- Coloured band between the lower and upper covers of a mains-powered charging dock. It also holds the lower cover down.
- Datum: centre of the oval tower, top edge of the lower cover; −X faces the robot.
- Lower cover: 345.4 × 81.4 at its top, with an oval spigot 330.6 × 66.6 that stands 3 mm up.
- Two pillars, 16 mm across with M6 threads, at (0,±100); their tops are 19 mm up.
- A steel target plate is bolted down on top of this piece. Its base ends at x = 14 and has openings of 32 × 70 mm at (−9,±45).
- Upper cover: hangs from the target, 342 × 78 inside, lower edge 18 mm up.
- Warm air from a 15 W source below must rise through.
- A lead with a small two-way plug passes at (10.5,131).
- Needed: 3,000 a year.

The band has to press on the lower cover's edge and be held by the pillars, so it is a shallow upturned tray: an oval wall with a flat web across the top. Injection moulding in flame-retardant ABS gives it its colour right through. Wall and web are 3 mm.

The wall is 338 × 74 mm outside, set in 3.7 mm from the lower cover, and drops over the spigot with 0.7 mm of clearance. The web lies on the pillars at 19 mm. The target's screws pass through two 6.6 mm holes and clamp web and target together, so the lower cover needs no screws of its own. The web's top is 22 mm up, 4 mm inside the upper cover, and hides the gap there.

Forty slots of 24 × 3 mm measure about 2,800 mm² in all. They lie mostly under the target's openings and beyond its edge. Its base covers 7 mm of the length of twenty of them, which leaves the warm air about 2,400 mm². A 12 mm hole lets the lead through with its plug on.

The model, in CadQuery:

```python
"""Dock waist. z = 0 is the floor, 131 mm below the top edge of the lower cover."""

import math
import cadquery as cq

WALL = 3
CLEARANCE = {3: 3.4, 4: 4.5, 5: 5.5, 6: 6.6}  # ISO 273 medium
CHASSIS_Z = 79
CHASSIS_T = 4
CHASSIS_TOP = CHASSIS_Z + CHASSIS_T
DECK_Z = 225
PILLAR_LENGTH = DECK_Z - CHASSIS_TOP
DOCK_WIDTH = 348
DOCK_DEPTH = 84
DOCK_DRAFT = 0.6
WAIST_Z = (131, 149)
WAIST_INSET = 5
FOOT_Z = 4
FOOT_T = 4
FOOT_TOP = FOOT_Z + FOOT_T
WAIST_WEB_Z = FOOT_TOP + PILLAR_LENGTH
TARGET_WINDOW_Y = 45
VENT = (24, 3)
VENT_PITCH = 7
DOCK_PILLARS = [(0, 100), (0, -100)]
DOCK_LIGHT_X = 10.5
DOCK_LIGHT_PLUG_Y = 131


def slope(degrees):
    return math.tan(math.radians(degrees))


def both_sides(x, y):
    return [(x, y), (x, -y)]


def dock_form(low_z, top_z, inset, edge_r):
    """The dock's oval tower between two heights."""
    top_inset = inset + (top_z - low_z) * slope(DOCK_DRAFT)
    return (
        cq.Workplane("XY", origin=(0, 0, low_z))
        .slot2D(DOCK_WIDTH - 2 * inset, DOCK_DEPTH - 2 * inset, 90)
        .workplane(offset=top_z - low_z)
        .slot2D(DOCK_WIDTH - 2 * top_inset, DOCK_DEPTH - 2 * top_inset, 90)
        .loft(ruled=True)
        .faces(">Z")
        .edges()
        .fillet(edge_r)
    )


def waist_room():
    return dock_form(WAIST_Z[0] - 1, WAIST_WEB_Z, WAIST_INSET + WALL, 1)


waist = (
    dock_form(WAIST_Z[0], WAIST_WEB_Z + WALL, WAIST_INSET, 2)
    .cut(waist_room())
    .copyWorkplane(cq.Workplane("XY", origin=(0, 0, WAIST_WEB_Z + WALL)))
    .pushPoints(DOCK_PILLARS)
    .hole(CLEARANCE[6])
    .pushPoints([(DOCK_LIGHT_X, DOCK_LIGHT_PLUG_Y)])  # for the light's lead
    .hole(12)
)

for x, y in both_sides(2, TARGET_WINDOW_Y):  # the charger's warm air rises into the hood
    vents = (
        cq.Workplane("XY", origin=(x, y, WAIST_WEB_Z))
        .rarray(VENT[0] + 4, VENT_PITCH, 2, 10)
        .slot2D(*VENT)
        .extrude(WALL)
    )
    waist = waist.cut(vents)

result = waist
```
